A short shaft takes the force of a pump bellows out of its air cylinder to a yoke. Measure from the outer face of the bellows' plate, at mid-travel.

- **Plate:** its face has a recess 20 mm across and 1 mm deep. A central M8 screw reaches 10.2 mm beyond the recess's floor.
- **Guide and seal:** a fixed PTFE bush of 20 mm bore sits at 13.9 to 25.4 mm, and a PTFE seal ring of 19.9 mm bore follows, up to 29.4 mm. The shaft enters them from the plate's side.
- **Yoke:** it starts at 51.4 mm, is 18 mm thick and has a 10.5 mm hole. A 2 mm washer and an 11.4 mm M10 locknut go behind it. At the outer end of travel, the cover leaves 34 mm from the yoke's inner face.

Travel is 13.5 mm each way, 120 strokes a minute, in dry air without grease. Full air pulls with 2,650 N. Acid fumes are about. 2,000 a year.

The shaft runs dry in PTFE with acid fumes about, so it is turned from stainless 304 and its running surface is ground to 19.9 mm.

- **Running length:** over the full travel, bush and seal touch the shaft from 0.4 to 42.9 mm. The ground surface goes on to 48.4 mm.
- **Lead-in:** a cone then narrows to 18 mm over 3 mm, and opens the seal ring as the shaft is pushed through.
- **Yoke end:** the 18 mm shoulder seats the yoke. The M10 stud is 33 mm long. Yoke, washer and nut take 31.4 mm, and the cover allows 34 mm.
- **Strength:** the air's pull on the stud's thread core is 2,650 N / 52 mm² = 51 MPa.
- **Plate end:** the shaft enters the recess by 1 mm, which centres it. Its M8 hole is 14 mm deep, so the screw cannot bottom.
- **Key:** a round shaft gives a spanner no hold. A 5 mm hexagon socket in the stud's end holds it while the nut is turned.

The model, in build123d:

```python
"""Shaft. z = 0 is the plate's outer face."""

from build123d import *

RUN = 0.1
EDGE = 0.5
HEAD_W = 49
COLLAR_W = 8
COLLAR_SPIGOT = 2.5
FOLDS = 9
FOLD_WALL = 1.5
FOLD_GAP = 1.7
BACKING_T = 5
END_T = 5.3
PLATE_T = 7
SHAFT_D = 20
STUD_D = 10
STUD_L = 33
LEAD_IN = 3
LEAD_IN_D = 18
KEY, KEY_DEPTH, KEY_PILOT_D, KEY_PILOT = 5, 6, 5.2, 8  # hexagon socket in the stud, which holds the shaft while its nut is turned
PILOT = 1
SHAFT_SCREW = 8
SHAFT_THREAD = 14
YOKE_AT = 163
FOLD_PITCH = 2 * (FOLD_GAP + FOLD_WALL)
FOLD_START = COLLAR_W + COLLAR_SPIGOT
ROOTS = [FOLD_START + FOLD_GAP / 2 + k * FOLD_PITCH for k in range(FOLDS + 1)]
FLOOR = ROOTS[-1] + FOLD_GAP / 2
BELLOWS_L = FLOOR + BACKING_T + END_T
PLATE_AT = HEAD_W / 2 + BELLOWS_L
SHAFT_L = YOKE_AT - PLATE_AT - PLATE_T
CUT = Mode.SUBTRACT
UP = (Align.CENTER, Align.CENTER, Align.MIN)


def rod(d, z0, z1, at=((0, 0),), mode=Mode.ADD, on=Plane.XY):
    """A round boss, or a hole, from z0 to z1 at each place on a plane."""
    with Locations(on), Locations(*[(x, y, min(z0, z1)) for x, y in at]):
        Cylinder(d / 2, abs(z1 - z0), align=UP, mode=mode)


def bore(d, z0, z1, at=((0, 0),), on=Plane.XY):
    rod(d, z0, z1, at, CUT, on)


def rims(part, d, *heights):
    """The round edges of that diameter at those heights."""
    circles = part.edges().filter_by(GeomType.CIRCLE)
    return [e for e in circles if abs(2 * e.radius - d) < 0.001 and any(abs(e.arc_center.Z - z) < 0.001 for z in heights)]


def hexagon(flats, z0, z1):
    with BuildPart() as prism:
        with BuildSketch(Plane.XY.offset(z0)):
            RegularPolygon(flats / 2, 6, major_radius=False)
        extrude(amount=z1 - z0)
    return prism.part


size, tip = SHAFT_D - RUN, SHAFT_L + STUD_L
with BuildPart() as shaft:
    rod(size, -PILOT, SHAFT_L - LEAD_IN)
    with Locations((0, 0, SHAFT_L - LEAD_IN)):
        Cone(size / 2, LEAD_IN_D / 2, LEAD_IN, align=UP)
    rod(STUD_D, SHAFT_L, tip)
    bore(SHAFT_SCREW, -PILOT, SHAFT_THREAD - PILOT)
    chamfer(rims(shaft, size, -PILOT), EDGE)
    chamfer(rims(shaft, STUD_D, tip), 2 * EDGE)
    bore(KEY_PILOT_D, tip - KEY_PILOT, tip)
    add(hexagon(KEY, tip - KEY_DEPTH, tip), mode=CUT)

result = shaft.part
```
